Two cranks, 180 mm apart, carry the front and rear of a needle holder in an MRI scanner. Only the front one is driven. Please design the bar that makes the rear crank turn by the same angle; any difference turns the needle out of line.

- Both crank pins stand 50 mm from their shafts and are 180 mm apart. Each is 4.97 mm thick.
- A flanged plastic bush is pressed into the bar at each pin: 7 mm outside, 12 mm long under an 11 mm flange.
- The bar pushes and pulls with up to 47 N and swings 25 degrees to either side with the cranks, staying parallel to itself.

No metal if it can be avoided. Two a year.

What matters here is the distance between two holes. The bar is therefore a plain straight strip, laser-cut from acrylic, and both 7 mm bush holes are reamed in one jig at 180 mm centres. Reaming also gives the bushes a true press fit, which a laser edge would not.

The 12 mm sheet supports each bush over its full length. The strip is 11 mm wide with round ends, the same as the bush's flange, and leaves 2 mm of wall on each side of a hole.

Under push the risk is bowing. The bar buckles at pi² x 3,000 x (12 x 11³ / 12) / 180² = 1,200 N, far above 47 N, so it needs no ribs. It weighs under 30 g.

CAD program (build123d, mm):

```python
"""Coupling bar."""

from typing import NamedTuple
from build123d import *

DOWN = (0, 0, -1)
SIDES = (-1, 1)
SHEET_THICK = 12
PITCH = {2.5: 0.45, 3: 0.5, 4: 0.7, 5: 0.8, 10: 1, 18: 0.75}  # M10 and M18 are fine threads
CBORE = 6  # counterbore for an M3 cap screw; this bar has none
LEAD_IN = 0.3
SHAFTS = (-68, 112)
ARM_W = 11
BUSH_OD = 7
BEAM_PITCH = SHAFTS[1] - SHAFTS[0]


class Drilling(NamedTuple):
    """A hole from its mouth along a direction. kind: plain, tapped, reamed or seat (milled, with a flat floor); sink: diameter of the 90 degree mouth; recess: depth of a counterbore."""
    at: tuple
    along: tuple
    d: float
    depth: float
    kind: str = "plain"
    blind: bool = False
    sink: float = 0
    recess: float = 0

    @property
    def drill_d(self):
        return {"plain": self.d, "tapped": round(self.d - PITCH.get(self.d, 0), 2), "reamed": round(self.d - 0.2, 1), "seat": round(self.d - 0.4, 2)}[self.kind]

    @property
    def drill_depth(self):
        return self.depth + (1.6 * PITCH[self.d] if self.blind and self.kind == "tapped" else 0)


def reamed(at, along, d, depth, blind=False):
    return Drilling(at, along, d, depth, "reamed", blind, d + 2 * LEAD_IN)


def half_section(outline):
    """The face in XZ inside a list of (diameter, z)."""
    with BuildSketch(Plane.XZ) as section:
        with BuildLine():
            Polyline(*[(d / 2, z) for d, z in outline], close=True)
        make_face()
    return section.sketch


def cut_holes(holes):
    """Drills, countersinks, reams and taps the part that is being built."""
    for hole in holes:
        outline = [(0, 0), (hole.sink, 0), (hole.d, (hole.sink - hole.d) / 2)] if hole.sink else [(0, 0), (hole.d, 0)]
        if hole.recess:
            outline[1:] = [(CBORE, 0), (CBORE, hole.recess), (hole.d, hole.recess)]
        outline.append((hole.d, hole.depth))
        if hole.drill_depth > hole.depth:
            outline += [(hole.drill_d, hole.depth), (hole.drill_d, hole.drill_depth)]
        outline.append((0, hole.drill_depth + hole.blind * 0.3 * hole.drill_d))
        mouth = Plane(hole.at, z_dir=hole.along)
        revolve(mouth.location * half_section(outline), Axis(hole.at, hole.along), mode=Mode.SUBTRACT)


COUPLING_BAR_HOLES = [reamed((side * BEAM_PITCH / 2, 0, SHEET_THICK), DOWN, BUSH_OD, SHEET_THICK) for side in SIDES]
length = BEAM_PITCH
width = ARM_W
thickness = SHEET_THICK
holes = COUPLING_BAR_HOLES

with BuildPart() as link:
    with BuildSketch():
        SlotCenterToCenter(length, width)
    extrude(amount=thickness)
    cut_holes(holes)

result = link.part
```
